Four propellers on a small drone need a guard that keeps fingers and furniture off the blades and takes 30 N sideways at its rim without touching them. Measured from the craft's centre, x rearward, and down from the standoffs' end faces, the propellers turn at (±39, ±39), sweep a 31.5 mm radius and lie 1.5 to 6.5 mm down; 3.5 mm standoffs with M2 threads end at (±27.5, 0), (0, ±36), (-66.5, ±12.5) and (58.5, 0), and at the first four places spacers bear from below, 10 mm down. A video unit of 32.5 x 30.5 mm, turned 45°, fills the middle, and its USB socket and card slot, 12 mm down and side by side on the front right face, must take a 12.35 x 6.5 mm plug and a fingertip; 1,000 guards a year, within 180 mm square.

The guard must bend in a knock and not shatter, so I choose polycarbonate. At 1,000 a year, one injection moulding replaces four rings and their joints.

Each ring has a 1.4 mm wall and a bore of 34 mm radius at the bottom, 2.5 mm outside the blades, and opens upward like a bell mouth. An estimated 1.9 mm of movement at 30 N leaves little to spare and must be tested. The rings stop fingers only from the side: above and below they are open, 76.6 and 68 mm across, and a finger there reaches the blades. As on other ducted drones no grille closes them, so the craft must carry a warning to keep fingers out of the rings while the battery is connected. The lips are 79.4 mm across, so on 78 mm centres they merge. Upright walls bridge the rings, with 0.75 mm radii where they meet, because a sharp corner there would start a crack.

Seven bosses, 5.2 mm across at the top, meet the standoffs. Four are 10 mm long and reach the spacers. Between the two at the nose and their rings only 0.2 to 0.3 mm of mould steel would stand, and steel so thin soon breaks, so a web 4 mm wide fills each of these gaps, from the boss's lower end up to the flare. A 33.7 mm square well takes the video unit, and a notch 26 mm wide clears its ports. The walls have 1 degree of draft, and the boss holes 0.6.

The part in CadQuery (millimetres):

```python
"""Guard. Heights run upward from the rings' lower edge, 9.5 mm below the standoffs' end faces; x points rearward and y to the right."""

import cadquery as cq
from math import isclose, radians, sin, sqrt, tan

BOSS_DROP = 0.5
RING_H = 9.5
ARM = 39  # from the centre to each motor, along and across
ROTORS = {  # place, spin seen from above, angle of one blade
    "front left": (-ARM, -ARM, 1, 30),
    "rear left": (ARM, -ARM, -1, 20),
    "rear right": (ARM, ARM, 1, 75),
    "front right": (-ARM, ARM, -1, 80),
}
MOTORS = [(x, y) for x, y, _, _ in ROTORS.values()]
NOSE_X, NOSE_Y, CENTRE_X, SIDE_Y, TAIL_X = -66.5, 12.5, 27.5, 36, 58.5
NOSE_POSTS = [(NOSE_X, -NOSE_Y), (NOSE_X, NOSE_Y)]
BELLY_POSTS = [(-CENTRE_X, 0), (CENTRE_X, 0), (0, -SIDE_Y), (0, SIDE_Y)]
OUTER_POSTS = [*NOSE_POSTS, (TAIL_X, 0)]
STACK_TURN = 45
DUCT_R, DUCT_WALL, BRIDGE_WALL, DRAFT = 34, 1.4, 1.7, 1
LIP_R, LIP_T, LIP_EDGE, LIP_BLEND = 39.7, 1.4, 0.5, 6
THROAT_H, MOUTH_R, FLARE_H, FLARE_R = 4.6, 38.3, 4.2, 38.7
WAIST_SIDE, WAIST_REAR, WAIST_FRONT, WAIST_INSET = 60.5, 62.5, 70.5, 0.5  # the bridges between the rings
BRIDGE_COVE = 0.75  # half a wall, where a bridge meets the rings and the lip: a sharp corner would start a crack
WEB_IN, WEB_W, NOSE_WEB_END, BUMPER_W, BUMPER_L = 24.5, 20, 53, 3.5, 52
BOSS_D, BOSS_HOLE, OUTER_BOSS_H, PIN_DRAFT = 5.2, 2.4, 7, 0.6
BOSS_WEB_W, BOSS_WEB_L = 4, 2.4  # fills the gap between a nose boss and its ring, which is too narrow for mould steel; its ends lie inside both
WELL = 33.7  # opening for the video unit
PORT_WAY, PORT_WAY_H = 26, 3.4  # the notch leaves room for a USB-C plug of 12.35 x 6.5 and for a fingertip on the card
ORIGIN, UP = (0, 0, 0), (0, 0, 1)


def flared_disc(radius, straight, top_radius, top, beyond):
    """A drafted cylinder that opens like a bell mouth."""
    slope = tan(radians(DRAFT))
    knee = (radius + slope * straight, straight)
    return (
        cq.Workplane("XZ")
        .moveTo(0, 0)
        .lineTo(radius, 0)
        .lineTo(*knee)
        .tangentArcPoint((top_radius, top), relative=False)
        .lineTo(top_radius, top + beyond)
        .lineTo(0, top + beyond)
        .close()
        .revolve(360, (0, 0, 0), (0, 1, 0))
    )


def drafted_wall(width, height, length):
    """A wall along y that hangs from z = 0 and thins downward."""
    foot = width / 2 - height * tan(radians(DRAFT))
    return (
        cq.Workplane("XZ")
        .polyline([(-foot, -height), (foot, -height), (width / 2, 0), (-width / 2, 0)])
        .close()
        .extrude(length / 2, both=True)
    )


def port_notch():
    """The way to the video unit's USB socket and card, under the front right ring."""
    return (
        cq.Workplane("XY", origin=(0, 0, -1))
        .center(0, ARM * sqrt(2) - DUCT_R)
        .rect(PORT_WAY, 8)
        .extrude(PORT_WAY_H + 1, taper=3 * DRAFT)
        .rotate(ORIGIN, UP, STACK_TURN)
    )


def at_waist(edge):
    """Whether an upright edge of the lip stands at the outer side of a waist."""
    place = edge.Center()
    return (
        isclose(place.x, -WAIST_FRONT, abs_tol=1e-3)
        or isclose(place.x, WAIST_REAR, abs_tol=1e-3)
        or isclose(abs(place.y), WAIST_SIDE, abs_tol=1e-3)
    )


def is_flank(face):
    """Whether a face is a drafted side of a bridge."""
    return face.geomType() == "PLANE" and isclose(face.normalAt().z, -sin(radians(DRAFT)), abs_tol=1e-6)


lip_z, bridge_h = RING_H - LIP_T, RING_H - LIP_T / 2
ring = flared_disc(DUCT_R + DUCT_WALL, FLARE_H, FLARE_R, lip_z, LIP_T / 2)
duct = flared_disc(DUCT_R, THROAT_H, MOUTH_R, RING_H, 1)

lips = (
    cq.Workplane("XY", origin=(0, 0, lip_z))
    .pushPoints(MOTORS)
    .cylinder(LIP_T, LIP_R, centered=(True, True, False))
)
for turn, end in ((0, WAIST_REAR), (90, WAIST_SIDE), (180, NOSE_WEB_END), (270, WAIST_SIDE)):
    web = cq.Workplane("XY", origin=(WEB_IN, 0, lip_z)).box(end - WEB_IN, WEB_W, LIP_T, centered=(False, True, False))
    lips = lips.union(web.rotate(ORIGIN, UP, turn))
bumper = cq.Workplane("XY", origin=(-WAIST_FRONT, 0, lip_z)).box(BUMPER_W, BUMPER_L, LIP_T, centered=(False, True, False))
lips = lips.union(bumper)
lips = lips.edges("|Z").filter(at_waist).fillet(LIP_BLEND)
rim = [e for f in lips.faces("|Z").vals() for e in f.outerWire().Edges()]
guard = lips.newObject(rim).fillet(LIP_EDGE)

for x, y in MOTORS:
    guard = guard.union(ring.translate((x, y, 0)))

for turn, end, length in ((0, WAIST_REAR, 30), (90, WAIST_SIDE, 28), (180, WAIST_FRONT, BUMPER_L), (270, WAIST_SIDE, 28)):
    # a wall bridges each waist
    bridge = drafted_wall(BRIDGE_WALL, bridge_h, length).translate((end - WAIST_INSET - BRIDGE_WALL / 2, 0, bridge_h))
    guard = guard.union(bridge.rotate(ORIGIN, UP, turn))
guard = (
    guard.faces()
    .filter(is_flank)
    .edges()
    .filter(lambda e: BRIDGE_COVE <= e.Center().z <= RING_H)
    .fillet(BRIDGE_COVE)
)

boss_web_h = OUTER_BOSS_H - LIP_T
reach = BOSS_D / 2 / sqrt(2)
for (x, y), side in zip(NOSE_POSTS, (-1, 1)):  # a web joins each nose boss to its ring
    boss_web = drafted_wall(BOSS_WEB_W, boss_web_h, BOSS_WEB_L).rotate(ORIGIN, UP, -45 * side)
    guard = guard.union(boss_web.translate((x + reach, y + side * reach, lip_z)))

for x, y in MOTORS:
    guard = guard.cut(duct.translate((x, y, 0)))
guard = guard.cut(cq.Workplane("XY").box(WELL, WELL, 3 * RING_H).rotate(ORIGIN, UP, STACK_TURN))
guard = guard.cut(port_notch())

for places, height in ((BELLY_POSTS, RING_H + BOSS_DROP), (OUTER_POSTS, OUTER_BOSS_H)):
    for x, y in places:
        foot = cq.Vector(x, y, RING_H - height)
        boss = cq.Solid.makeCone(BOSS_D / 2 - height * tan(radians(DRAFT)), BOSS_D / 2, height, foot)
        hole = cq.Solid.makeCone(BOSS_HOLE / 2 + height * tan(radians(PIN_DRAFT)), BOSS_HOLE / 2, height, foot)
        guard = guard.union(cq.Workplane(obj=boss)).cut(cq.Workplane(obj=hole))

result = guard
```
